This door closes the service bay in the starboard flank of a survey ROV. Electronics and oil vessels come out behind it. Positions are (x forward of the lift point, height above the skid's soles).

- The frame's face lies 6 mm inside the hull's outer face. M8 countersunk screws: (-770, 1085), (-770, 1300), (-450, 1690), (-170, 1085), (570, 1085), (570, 1690).
- Seams: aft x = -820; top 1735, turning up at 45° over the last 45 mm forward; front x = 620, where the hull turns in by 16°.
- The hull rounds under at height 970 with a 70 mm radius; the floor's edge is 107 mm in from the flank.
- A tunnel pipe, 450 mm across, ends at (-770, 1575).
- A 14 kg foam block is bonded behind, x = -400 to 520. The bay opens from x = -497 and height 1115.
- One person must be able to grip and lift it off. Seawater, knocks on deck.
- Two a year.

The surface bends about one straight line only, so no mould is needed. I cut it by laser from 6 mm ASA, which brings it flush over the frame, and bend it hot over a form to the 70 mm radius. ASA is tough and light: the sheet weighs about 7 kg, or 21 kg with its foam.

Carrying the door round the bilge puts its lower seam underneath. The lip runs 103 mm in and stops 4 mm short of the floor. Other edges stand 2 mm back from their seams. The front edge is cut square, as the laser leaves it. Only the lip's front end is mitred, by 8°, half the hull's turn, so the gap to the next panel stays even under the belly. On the flank, where the next panel is cut square too, the gap narrows from 4 mm outside to 2.3 mm inside, which still clears.

The tunnel's mouth takes a bite of 452 mm diameter out of the upper aft corner, 1 mm clear of the pipe all round. For lifting there is an upright hand hole, 72 x 136 mm with 12 mm corners, centred at (-460, 1186). There the fingers find the open bay, 24 mm clear of the foam. The six screw seats are countersunk, so nothing stands proud.

CAD program (build123d, mm):

```python
"""Mid door starboard. X forward from the lift point, Y up from the skid's soles, Z outward from the hull's outer face."""

import math
from build123d import *

def sin(angle):
    return math.sin(math.radians(angle))


def cos(angle):
    return math.cos(math.radians(angle))


def tan(angle):
    return math.tan(math.radians(angle))


HALF, BELLY, TOP = 925, 970, 2170
MID = (BELLY + TOP) / 2
X_KNUCKLE = -820
X_SHOULDER = 620
X_BOW = 1500
TAIL = 17
BOW = 16
FLARE = 20
DIHEDRAL = 22
FACET = 25
NOSE_HALF = HALF + (X_BOW - X_SHOULDER) * tan(FLARE)
KEEL = 1530
KEEL_HALF = 330
Z_WAIST = 1735
SKIN, GAP = 6, 2
BILGE_R = 70
LIP = 103
STRAKE_DROP = 48
HAND_HOLE = (72, 136)
Z_HAND_HOLE = 1186
X_HAND_HOLE = -460
X_TUNNELS = (-770, 1150)
Z_TUNNEL = 1575
LINER_D = 450
CLEAR = {3: 3.4, 4: 4.5, 5: 5.5, 6: 6.6, 8: 9, 10: 11, 12: 13.5, 16: 17.5, 20: 22}


def tail_half(x):
    """Half the height of the tail wedge."""
    return TOP - MID - (X_KNUCKLE - x) * tan(TAIL)


def tail_bottom(x, above=0):
    return MID - tail_half(x) + above / cos(TAIL)


UP = (0, 0, 1)
DOWN = (0, 0, -1)
FORE = (1, 0, 0)
STARBOARD = (0, -1, 0)
HANGING = (Align.CENTER, Align.CENTER, Align.MAX)
CUT = Mode.SUBTRACT


def spot(point, normal=UP, across=None):
    return Location(Plane(point, x_dir=across, z_dir=normal))


def on(place, points, z=0):
    return [place * Pos(x, y, z) for x, y in points]


def within(place, spots):
    return [place.inverse() * s for s in spots]


def grid(xs, ys):
    return [(x, y) for x in xs for y in ys]


def outline(*points, radius=0, mode=Mode.ADD):
    """A polygon in the open sketch; a corner is (x, y) or (x, y, radius)."""
    face = Face(Wire.make_polygon([p[:2] for p in points]))
    for p in points:
        if r := p[2] if len(p) > 2 else radius:
            face = face.fillet_2d(r, [min(face.vertices(), key=lambda v: math.dist((v.X, v.Y), p[:2]))])
    add(face, mode=mode)


def discs(points, diameter, mode=CUT):
    with Locations(*points):
        Circle(diameter / 2, mode=mode)


def drill(spots, diameter, depth):
    """Holes from each spot along its -z."""
    if spots:
        with Locations(*spots):
            Cylinder(diameter / 2, depth, align=HANGING, mode=CUT)


def countersink(spots, thread, depth):
    """Seats for ISO 10642 screws."""
    drill(spots, CLEAR[thread], depth)
    with Locations(*spots):
        Cone(CLEAR[thread] / 2, 1.12 * thread, 1.12 * thread - CLEAR[thread] / 2, align=HANGING, mode=CUT)


def fold(corner, first, second, reach, radius, inside=0, span=3000):
    """The outer faces of a sheet that runs `reach` along `first` and `second` from a rounded corner line; `inside` sets it in."""
    corner, first, second = Vector(corner), Vector(first).normalized(), Vector(second).normalized()
    along, middle, half = first.cross(second).normalized(), (first + second).normalized(), first.get_angle(second) / 2
    centre, run = corner + middle * (radius / sin(half)), radius / tan(half)
    touch = [centre + (corner + way * run - centre) * (1 - inside / radius) for way in (first, second)]
    edges = [Edge.make_three_point_arc(touch[0], centre - middle * (radius - inside), touch[1])]
    edges += [Edge.make_line(p, p + way * (far - run)) for p, way, far in zip(touch, (first, second), reach)]
    faces = [Face.extrude(e.translate(along * -span), along * 2 * span) for e in edges]
    return [f if f.normal_at().dot(f.center() - centre) > 0 else -f for f in faces]


def sheet(faces, thickness, stencil=None, ends=()):
    """Sheet with square-cut edges behind the faces, as far as they lie in the stencil and before the end planes."""
    room = stencil or Solid.make_box(8000, 8000, 8000, Plane((-4000, -4000, -4000)))
    for point, normal in ends:
        room = room.split(Plane(point, z_dir=normal), Keep.TOP)
    parts = [Solid.thicken(f, -thickness) for face in faces if (kept := face & room) for f in kept.faces()]
    add(parts[0].fuse(*parts[1:], tol=1e-3) if len(parts) > 1 else parts[0])


def bilge(x, slope=0, reach=1200):
    """A wall that turns under the belly, in the wall's frame."""
    return fold((x, BELLY, 0), (-sin(slope), cos(slope), 0), DOWN, (reach, LIP), BILGE_R)


def on_facet(wall, xs, x=0, slope=0):
    """Screw spots along a strake."""
    line = wall * Pos(x, TOP, 0) * Rot(0, 0, slope) * Pos(0, -STRAKE_DROP, 0) * Rot(FACET - 90, 0, 0)
    return on(line, [(s, 62) for s in xs])


def handed(part, port, about=Plane.XY):
    return mirror(part, about) if port else part


def side_plane(y):
    return spot((0, -y, 0), STARBOARD, FORE)


FLANK, NOSE_WALL = side_plane(HALF), side_plane(NOSE_HALF)
BOW_WALL = spot((X_SHOULDER, -HALF, 0), (sin(BOW), -cos(BOW), 0), (cos(BOW), sin(BOW), 0))
WING_WALL = spot((X_SHOULDER, -HALF, 0), (-sin(FLARE), -cos(FLARE), 0), (cos(FLARE), -sin(FLARE), 0))
VEE = spot((0, -KEEL_HALF, KEEL), (0, -sin(DIHEDRAL), -cos(DIHEDRAL)), FORE)
SKIN_SCREWS = {
    "Tail tip": on(FLANK, [(-2180, 1640), (-2180, 1500), (-2380, 1570)]),
    "Tail panel": on(FLANK, [(-2065, 1680), (-2065, 1530), (-1670, 1420), (-1670, 1790), (-1400, 1725), (-1080, 1725), (-870, 2035)]),
    "Bilge strip": on(FLANK, [(x, tail_bottom(x, 94)) for x in (-2040, -1690)]),
    "Tail door": on(FLANK, [(-1565, 1620), (-1565, 1320), (-1080, 1635), (-870, 1100), (-870, 1300)]),
    "Mid panel": on(FLANK, [(-770, 2050), (-170, 2050), (570, 2050), (-450, 1775), (300, 1775)]),
    "Mid door": on(FLANK, [(-770, 1085), (-770, 1300), (-450, 1690), (-170, 1085), (570, 1690), (570, 1085)]),
    "Bow door": on(BOW_WALL, [(50, 1690), (50, 1085), (315, 1085), (315, 1330)]),
    "Cheek": on(BOW_WALL, [(410, 1135), (410, 1310), (805, 1135), (812, 1480)]),
    "Chin corner": on(BOW_WALL, [(420, 1066), (800, 1066)]),
    "Wing skin": on(WING_WALL, [(70, 2055), (70, 1890), (870, 2055), (870, 1985)]),
    "Nose band": on(NOSE_WALL, [(x, 2064) for x in (1550, 2250)]),
    "Sonar hatch": on(VEE, grid((1560, 2005), (420, 880))),
    "Vee panel": on(VEE, grid((1560, 2100), (60, 330))),
    "Tail strake": on_facet(FLANK, (-130, -490, -850, -1210), X_KNUCKLE, TAIL),
    "Mid strake": on_facet(FLANK, (-700, -310, 80, 470)),
    "Wing strake": on_facet(WING_WALL, (90, 470, 840)),
    "Nose strake": on_facet(NOSE_WALL, (1570, 1900, 2230)),
}
SKIN_WALLS = {
    **dict.fromkeys(("Tail tip", "Tail panel", "Bilge strip", "Tail door", "Mid panel", "Mid door", "Tail strake", "Mid strake", "Tail frame", "Mid frame"), FLANK),
    **dict.fromkeys(("Bow door", "Cheek", "Chin corner"), BOW_WALL),
    **dict.fromkeys(("Wing skin", "Wing strake", "Wing frame"), WING_WALL),
    **dict.fromkeys(("Nose band", "Sonar hatch", "Nose strake", "Nose frame"), NOSE_WALL),
    "Vee panel": VEE,
}


def skin_seats(name):
    countersink(within(SKIN_WALLS[name], SKIN_SCREWS[name]), 8, SKIN)


def stencil(sketch):
    return extrude(sketch, amount=400, both=True, mode=Mode.PRIVATE)


port = False

aft, fore, high = X_KNUCKLE + GAP, X_SHOULDER - GAP, Z_WAIST - GAP
with BuildSketch() as face:
    outline((aft, 0), (fore, 0), (fore, high + 43), (fore - 43, high), (aft, high))
    discs([(X_TUNNELS[0], Z_TUNNEL)], LINER_D + 2)
    with Locations((X_HAND_HOLE, Z_HAND_HOLE)):
        RectangleRounded(*HAND_HOLE, 12, mode=CUT)
with BuildPart() as part:
    sheet(bilge(0), SKIN, stencil(face.sketch), [((fore, 0, 0), (-cos(BOW / 2), 0, sin(BOW / 2)))])
    skin_seats("Mid door")

result = handed(part.part, port)
```
